Job: the moving contact arm of a 15 A, 100 V snap switch, 200,000 a year, indoors and dry.

Datum: the point midway between the two notches of the flat brass roof it rocks on, z away from the roof, mm. The roof is 0.8 thick and 7 wide in y between two edge notches, each 0.9 long in x.

- The fixed contact is at x −12, its crown at z 0.7. The moving contact is a bought rivet: head 3.2 across and 0.7 high, shank 1.6.
- A toggle spring, bore 2.6 and 3.9 long at 3 N, must stay on the blade's top. It rises to 4.6 N in mid-swing. Its other end sits on a tail 4.5 long, which swings ±22° about an axis at x 0, z 13.1.
- A rib with its underside at z 5, from x −16.7 to −12.9, stops the blade when open.

The blade must flip when the tail crosses over, and conduct through its foot. Grease may be used.

The blade conducts and rocks, so I stamp it from 0.6 mm brass C260 and plate it with silver. It stands on edge, 9.6 mm wide and 5 mm high, and leans 6° each way. Two toes, 0.7 mm deep, drop into the notches and locate it.

The contact arm is cut from between the feet and folded out, so one strip makes both. It is 4.2 mm wide: 4.2 x 0.6 = 2.5 mm², or 6 A/mm² at 15 A. That leaves no spare, and heating must be tested. The arm widens to 5 mm round the rivet.

With the spring at 3 N on a 2.9 mm lever, the contact 12 mm out gets 0.7 N before friction. A 12° swing opens it by 2.5 mm.

The tongue on top measures 2.65 x 0.6 mm, 2.72 mm across its corners, so it grips the 2.6 mm bore. Its end tapers to 1 mm to lead the spring on.

The part in CadQuery (millimetres):

```python
"""Blade. Drawn closed. It stands on edge on the brass roof, with two toes in its notches; the contact arm is bent out between them.

The origin lies 0.03 above the datum, so that the lower edge of the tilted foot touches the roof.
ROOF_Z is the roof's place in the whole switch, and cancels out of ARM_Z."""

from math import cos, radians, sin
import cadquery as cq

ROOF_Z = -19.4
TONGUE_W = 2.65
TONGUE_LAND = 0.5
TONGUE_TIP = 1
TONGUE_H = 1.5
BLADE_T, BLADE_W, BLADE_H, BLADE_TILT, ARM_W, NOSE_X, NOSE_W = 0.6, 9.6, 5, 6, 4.2, (-14.6, -8), 5
FOOT_H = 2.9
TOE_GAP = 7.2
TOE_H = 0.7
CONTACT_ARM = 12
CONTACT_H = 0.7
SHANK_D = 1.6
SADDLE_Z = ROOF_Z + BLADE_T / 2 * sin(radians(BLADE_TILT))
ARM_Z = ROOF_Z + 2 * CONTACT_H - SADDLE_Z


def mirrored(half):
    """A whole profile from its right half."""
    return [*half, *[(-x, z) for x, z in reversed(half)]]


def turned(x, z, angle):
    """A point of the xz plane, turned about y."""
    a = radians(angle)
    return x * cos(a) + z * sin(a), z * cos(a) - x * sin(a)


def knee(x, z):
    """Where the tilted blade's face at x meets the level z."""
    a = radians(BLADE_TILT)
    return turned(x, (z - x * sin(a)) / cos(a), -BLADE_TILT)


TONGUE = [(TONGUE_W / 2, BLADE_H), (TONGUE_W / 2, BLADE_H + TONGUE_LAND), (TONGUE_TIP / 2, BLADE_H + TONGUE_H)]
WINDOW_W = ARM_W + 2 * BLADE_T

plate = (
    cq.Workplane("YZ")
    .polyline(mirrored([
        (WINDOW_W / 2, FOOT_H),
        (WINDOW_W / 2, 0),
        (TOE_GAP / 2, 0),
        (TOE_GAP / 2, -TOE_H),
        (BLADE_W / 2, -TOE_H),
        (BLADE_W / 2, BLADE_H),
        *TONGUE,  # its corners grip the spring's end coil, which rocks on it in grease
    ]))
    .close()
    .extrude(BLADE_T / 2, both=True)
    .rotate((0, 0, 0), (0, 1, 0), -BLADE_TILT)
)

# Bent strip
outer = knee(BLADE_T / 2, ARM_Z)
inner = knee(-BLADE_T / 2, ARM_Z + BLADE_T)
arm = (
    cq.Workplane("XZ")
    .polyline([
        turned(-BLADE_T / 2, FOOT_H, -BLADE_TILT),
        turned(BLADE_T / 2, FOOT_H, -BLADE_TILT),
        outer,
        (NOSE_X[1], ARM_Z),
        (NOSE_X[1], ARM_Z + BLADE_T),
        inner,
    ])
    .close()
    .extrude(ARM_W / 2, both=True)
    .edges("|Y").edges(cq.selectors.NearestToPointSelector((outer[0], 0, outer[1])))
    .fillet(2 * BLADE_T)
    .edges("|Y").edges(cq.selectors.NearestToPointSelector((inner[0], 0, inner[1])))
    .fillet(BLADE_T)
)

nose = (
    cq.Workplane("XY", origin=(0, 0, ARM_Z))
    .moveTo(sum(NOSE_X) / 2, 0)
    .rect(NOSE_X[1] - NOSE_X[0], NOSE_W)
    .moveTo(-CONTACT_ARM, 0)
    .circle(SHANK_D / 2)
    .extrude(BLADE_T)
)

result = plate.union(arm).union(nose)
```
